- One of two long beams on the sides of a tracked vehicle's hull. They carry the removable deck frame.
- Datum: y from the vehicle's middle along the beam, z from the ground.
- The hull wall lies along one side of it from y −588 to 692, with its top edge at z 388. The beam's top is level with that edge.
- Both ends get a 3 mm closing cap. With caps the beam ends flush with the deck, at y ±750.
- Deck frame above: three M8 screws from the top at y −450, 0 and 450, with no access from inside or below.
- A rubber track runs 65 mm out from the hull wall. Gussets come up from underneath to z 328.
- Worst load: 3,000 N down on one end.
- Outdoors, 300 a year.

The beam overhangs the hull by 750 − 588 = 162 mm at one end. With the full 3,000 N there, the bending moment is 486 N m.

A stock 40 × 60 × 2.5 tube in S235, standing on edge, has a section modulus of about 7,400 mm³. That gives 65 MPa, well below the yield of 235. Its height fills the space between the gussets and the hull's top edge, and its 40 mm width leaves 25 mm to the track.

Sawing to 1,494 mm leaves room for the two caps. The only other work is three 11 mm holes in the top wall. Nobody can hold a nut inside a closed tube, so these holes take M8 rivet nuts, set from above. The lower wall stays whole, so mud and spray have no way in from below.

The part in CadQuery (millimetres):

```python
"""Bearer. x here is the brief's y, along the beam; z = 0 is the beam's mid-height, 358 mm above the ground."""

import cadquery as cq

deck_l = 1500
tube = 40
tube_r = 4
bearer_h, bearer_wall, cap_t = 60, 2.5, 3
frame_screw_ys = (-450, 0, 450)
rivet_nuts = {6: (9, 13, 14), 8: (11, 16, 16)}  # body, flat head, length


def rounded_bar(length, w, h, r):
    return cq.Workplane("XY").box(length, w, h).edges("|X").fillet(r)


def box_section(length, w, h, wall, r):
    bore = rounded_bar(length, w - 2 * wall, h - 2 * wall, r - wall)
    return rounded_bar(length, w, h, r).cut(bore)


result = (
    box_section(deck_l - 2 * cap_t, tube, bearer_h, bearer_wall, tube_r)
    .faces(">Z")
    .workplane(origin=(0, 0, 0))
    .pushPoints([(x, 0) for x in frame_screw_ys])
    .hole(rivet_nuts[8][0], bearer_h / 2)
)
```
